Cover the wiring on the side of a precision stage, after everything in it is plugged, and take the plugging forces of a 15-way Micro-D socket. As y/z on the side face, z from the base in mm, the housing offers M3 threads at −29.5/20.5, −29.5/5.5 and 22.5/21.5 and 2.5 mm pins, 2.5 proud, at −29.5/13 and 29.5/23.2; an air fitting hangs down to z 27.8 above. Inside, bracket, board and leads fill y −25 to 23.3 (19.3 above z 18.5, 32.8 behind the socket) and z 2.1 to 24, up to 11.4 out; its screws at −15/12 and 15.5/19.5 have 4.5 heads reaching 14 out and are tightened last, and lamps shine at −10.3/9.7 and −3.7/9.7. The socket, already soldered to the board, looks toward +y from y 33, centred at z 12.7 and 6.7 out, with a 14 x 6.8 body and two 2-56 screws 18.16 apart. Clean rooms, 150 a year.

Because the socket is soldered to the board first, the box can't be threaded over it. Its far wall therefore has an opening, 14.3 mm wide, that runs out to the open side, and the box simply passes over the socket's body. The flange then screws to that wall, which is 7 mm thick for the 2-56 threads, so plugging loads the box and not the solder.

It is milled from 6061 flat bar, 68 x 25.6 x 14 mm, and black anodised, with threads and screw seats masked to carry the earth. The face is 2 mm thick. Two 5.2 mm holes in it let the board's screws be tightened last, and two 2 mm holes show the lamps.

Two screws and a pin hold the solid near end. The third screw has a post of 2.7 mm radius inside the pocket. Its foot widens to 3.8 mm, which keeps 0.8 mm of metal round the counterbore.

The model, in build123d:

```python
"""Connector box. A plain cover that goes on after all is plugged; it lies on its outer face, open side up.
Here x and y are the side face's y and z; z and all levels count from the box's outer face, so the stage's side is at z = 14."""

import math
from collections import namedtuple
from build123d import *

Thread = namedtuple("Thread", "d pitch core clear")
M3 = Thread(3, 0.5, 2.5, 3.4)
UNC_2_56 = Thread(2.18, 0.454, 1.85, 2.35)
Tapped = namedtuple("Tapped", "thread tap_depth drill_depth mouth")
POINT = math.tan(math.radians(31))  # height of a 118 degree drill point over its radius
EDGE = 0.3  # broken edges and lead-ins
BOX_NEAR, BOX_FAR, BOX_LOW, BOX_TOP, BOX_DEPTH = -35, 33, 0.4, 26, 14
BOX_BEVEL, BOX_BEVEL_END, BOX_BEVEL_CLEAR = 2.3, -22, 0.5
BOX_SCREWS = [(-29.5, 20.5), (-29.5, 5.5), (22.5, 21.5)]
BOX_CBORE_D = 6
BOX_CBORE_DEPTH = 2.2
BOARD_SCREWS, BOARD_HEAD_HOLE_D = [(-15, 12), (15.5, 19.5)], 5.2  # their heads stand free in the box's face
SIGHT_HOLES, SIGHT_D = [(-10.3, 9.7), (-3.7, 9.7)], 2  # supply lamp, read head's set-up lamp
DOWELS = [(-29.5, 13), (29.5, 23.2)]
DOWEL_OUT = 2.5
DOWEL_CLEAR_D = 2.7
DOWEL_CLEAR_DEPTH = DOWEL_OUT + 0.5
POCKET_NEAR, POCKET_FAR, POCKET_LOW, POCKET_TOP, POCKET_R = -25.5, 26, 1.9, 24.5, 2.1
BOX_WALL, POST_R = 2, 2.7
POST_FOOT_R, POST_FOOT_LEVEL = BOX_CBORE_D / 2 + 0.8, BOX_CBORE_DEPTH + 1  # the post's foot walls in the far screw's counterbore
BOARD_T = 1.6
SPACER_L = 4
SPACER_LEVEL = 2.5
BOARD_LEVEL = SPACER_LEVEL + SPACER_L  # of its outer face, which carries the parts
SOCKET_Z, SOCKET_LEVEL = 12.7, BOARD_LEVEL + BOARD_T / 2
SOCKET_SCREW_PITCH = 18.16
SOCKET_BODY_L = 14
SOCKET_BODY_W = 6.8
SOCKET_SCREWS = [SOCKET_Z + k * SOCKET_SCREW_PITCH / 2 for k in (-1, 1)]
SOCKET_TAP = Tapped(UNC_2_56, 4.7, 5.4, 2.3)
GATE_W, GATE_FROM, GATE_LEVEL = SOCKET_BODY_L + 0.3, 24, SOCKET_LEVEL - SOCKET_BODY_W / 2 - 0.2  # the box's opening for it
UP = (Align.CENTER, Align.CENTER, Align.MIN)
DOWN = (Align.CENTER, Align.CENTER, Align.MAX)


def half_section(points):
    """The sketch of a round piece, from (radius, z) points."""
    with BuildSketch(Plane.XZ) as section:
        with BuildLine():
            Polyline(*points, close=True)
        make_face()
    return section.sketch


def hole_form(*steps):
    """The room of a hole that goes down from z = 0, from (diameter, depth) steps."""
    points = [(0, 0), *((d / 2, -depth) for d, depth in steps)]
    if steps[-1][0]:
        points.append((0, -steps[-1][1]))
    with BuildPart() as form:
        revolve(half_section(points), Axis.Z)
    return form.part


def drilled(d, depth):
    return hole_form((d, 0), (d, depth), (0, depth + POINT * d / 2))


def tapped(tap, flat=False):
    d, core = tap.thread.d, tap.thread.core
    mouth = [(tap.mouth, 0), (d, (tap.mouth - d) / 2)] if tap.mouth > d else [(d, 0)]
    point = [] if flat else [(0, tap.drill_depth + POINT * core / 2)]
    return hole_form(*mouth, (d, tap.tap_depth), (core, tap.tap_depth), (core, tap.drill_depth), *point)


def from_below(places, z):
    return Locations(*[Location((x, y, z), (180, 0, 0)) for x, y in places])


def rounded_outline(corners):
    """A sketch from (x, y, radius) corners."""
    with BuildSketch() as outline:
        with BuildLine():
            Polyline(*[c[:2] for c in corners], close=True)
        make_face()
        for x, y, radius in corners:
            if radius:
                fillet(outline.vertices().sort_by_distance((x, y, 0))[0], radius)
    return outline.sketch


def pocket_corners(post_r):
    """The box's room, round the post of its far screw or round the post's foot."""
    y, z = BOX_SCREWS[2][0] - post_r, BOX_SCREWS[2][1] - post_r
    return [(POCKET_NEAR, POCKET_LOW, POCKET_R), (POCKET_FAR, POCKET_LOW, POCKET_R), (POCKET_FAR, z, POCKET_R), (y, z, post_r),
            (y, POCKET_TOP, POCKET_R), (POCKET_NEAR, POCKET_TOP, POCKET_R)]


def gate_corners():
    """The opening in the box's far wall, which passes over the socket's body."""
    low, top, out = SOCKET_Z - GATE_W / 2, SOCKET_Z + GATE_W / 2, BOX_FAR + 3 * POCKET_R
    return [(GATE_FROM, low, POCKET_R), (out, low, POCKET_R), (out, top, POCKET_R), (GATE_FROM, top, POCKET_R)]


with BuildPart() as box:
    with Locations((BOX_NEAR, BOX_LOW, 0)):
        Box(BOX_FAR - BOX_NEAR, BOX_TOP - BOX_LOW, BOX_DEPTH, align=Align.MIN)
    chamfer(box.edges().group_by(Axis.Z)[0], EDGE)
    # short bevel on the near top edge, which runs out in a cone
    reach, line = BOX_BEVEL + BOX_BEVEL_CLEAR, BOX_TOP + BOX_BEVEL_CLEAR
    with BuildSketch(Plane.YZ.offset(BOX_BEVEL_END)):
        Polygon((line - reach, 0), (line, 0), (line, reach), align=None)
    extrude(amount=BOX_NEAR - BOX_BEVEL_END, mode=Mode.SUBTRACT)
    with Locations((BOX_BEVEL_END, line, 0)):
        Cone(reach, 0, reach, align=UP, mode=Mode.SUBTRACT)
    for level, post_r in ((BOX_WALL, POST_FOOT_R), (POST_FOOT_LEVEL, POST_R)):
        extrude(Pos(Z=level) * rounded_outline(pocket_corners(post_r)), BOX_DEPTH, dir=(0, 0, 1), mode=Mode.SUBTRACT)
    extrude(Pos(Z=GATE_LEVEL) * rounded_outline(gate_corners()), BOX_DEPTH, dir=(0, 0, 1), mode=Mode.SUBTRACT)
    with from_below(BOX_SCREWS, 0):
        CounterBoreHole(M3.clear / 2, BOX_CBORE_D / 2, BOX_CBORE_DEPTH)
    with from_below(BOARD_SCREWS, 0):
        Cylinder(BOARD_HEAD_HOLE_D / 2, BOX_WALL, align=DOWN, mode=Mode.SUBTRACT)
    with from_below(SIGHT_HOLES, 0):
        Cylinder(SIGHT_D / 2, BOX_WALL, align=DOWN, mode=Mode.SUBTRACT)
    with Locations(*[(y, z, BOX_DEPTH) for y, z in DOWELS]):
        add(drilled(DOWEL_CLEAR_D, DOWEL_CLEAR_DEPTH), mode=Mode.SUBTRACT)
    with Locations(*[Location((BOX_FAR, z, SOCKET_LEVEL), (0, 90, 0)) for z in SOCKET_SCREWS]):
        add(tapped(SOCKET_TAP), mode=Mode.SUBTRACT)

result = box.part
```
